This carries one of four 140 mm rubber tyres on a pipe crawler that works in sewage; 1,200 are needed a year. Measured along the axle from the vehicle's middle, a 10 mm shaft end runs from 47 to 60.5 mm with a 3 x 3 x 10 mm key centred at 53.5, a hard washer 16 mm across lies against its shoulder up to 48.2, and an M5 bolt clamps through a 20 mm cap that bears at 61. The tyre is bonded on between 68.5 and 101 mm, on a 52 mm radius; a grit guard with a 40 mm bore is pressed on between 47 and 51; and a 90 mm wheel turns on a parallel axle 96 mm away, between 48 and 66.5 mm. One wheel may have to carry the whole 12 kg and pass 5.2 N m.

The tyre stands well outside its shaft, so the rim is a dish on a spacer hub. The hub is 60 mm across and passes the neighbouring wheel with 21 mm to spare. At 67.5 mm it opens into a 7 mm web and the tyre's seat.

It is turned from an aluminium billet and the keyway is broached. The key's flat length is 7 mm and it stands 1.2 mm into the hub, so 5.2 N m presses with 1040 N / 8.4 mm² = 124 MPa, under half of 6061's yield.

The hub bears on the hard washer in a 16.6 mm recess, which spares the soft metal at the axle's small shoulder. A 22 mm opening through the web lets cap, bolt and hexagon key in from outside. The seat's wall thins from 8 mm at the web to 4 mm at the outer edge, where the dish is open and rinses out.

The part in CadQuery (millimetres):

```python
"""Large rim."""

import cadquery as cq

RING_PRESS = 0.08
KEY = 3
KEY_IN_HUB = 1.4
STUB_D, WHEEL_SEAT, WHEEL_HUB = 10, 47, 14
SEAT_WASHER_D, SEAT_WASHER_T = 16, 1.2  # DIN 988
TYRE_IN = 68.5
TYRE_OUT = 101
RIM_R = 52
SPACER_R, SPACER_IN, GUARD_RING_BORE = 30, 51, 40

# A rim bears on the hardened washer that lies against the axle's shoulder.
recess_r, floor = SEAT_WASHER_D / 2 + 0.3, WHEEL_SEAT + SEAT_WASHER_T

r, step, face = STUB_D / 2, (GUARD_RING_BORE + RING_PRESS) / 2, WHEEL_SEAT + WHEEL_HUB

# Half section of (radius, z)
section = [
    (r, floor + 0.3), (r + 0.3, floor),
    (recess_r, floor),
    (recess_r, WHEEL_SEAT + 0.3), (recess_r + 0.3, WHEEL_SEAT),
    (step - 0.5, WHEEL_SEAT), (step, WHEEL_SEAT + 0.5),
    (step, SPACER_IN),
    (SPACER_R - 0.5, SPACER_IN), (SPACER_R, SPACER_IN + 0.5),
    (SPACER_R, TYRE_IN - 1),
    (RIM_R - 0.8, TYRE_IN - 1), (RIM_R, TYRE_IN - 1 + 0.8),
    (RIM_R, TYRE_OUT),
    (RIM_R - 4, TYRE_OUT),
    (RIM_R - 8, TYRE_IN + 6),
    (11 + 2, TYRE_IN + 6), (11, TYRE_IN + 6 - 2),
    (11, face),
    (r, face),
]
rim = cq.Workplane("XZ").polyline(section).close().revolve(360, (0, 0, 0), (0, 1, 0))

keyway = cq.Workplane("XY", origin=(0, 0, WHEEL_SEAT)).box(
    STUB_D / 2 + KEY_IN_HUB, KEY, WHEEL_HUB, centered=(False, True, False)
)

result = rim.cut(keyway)
```
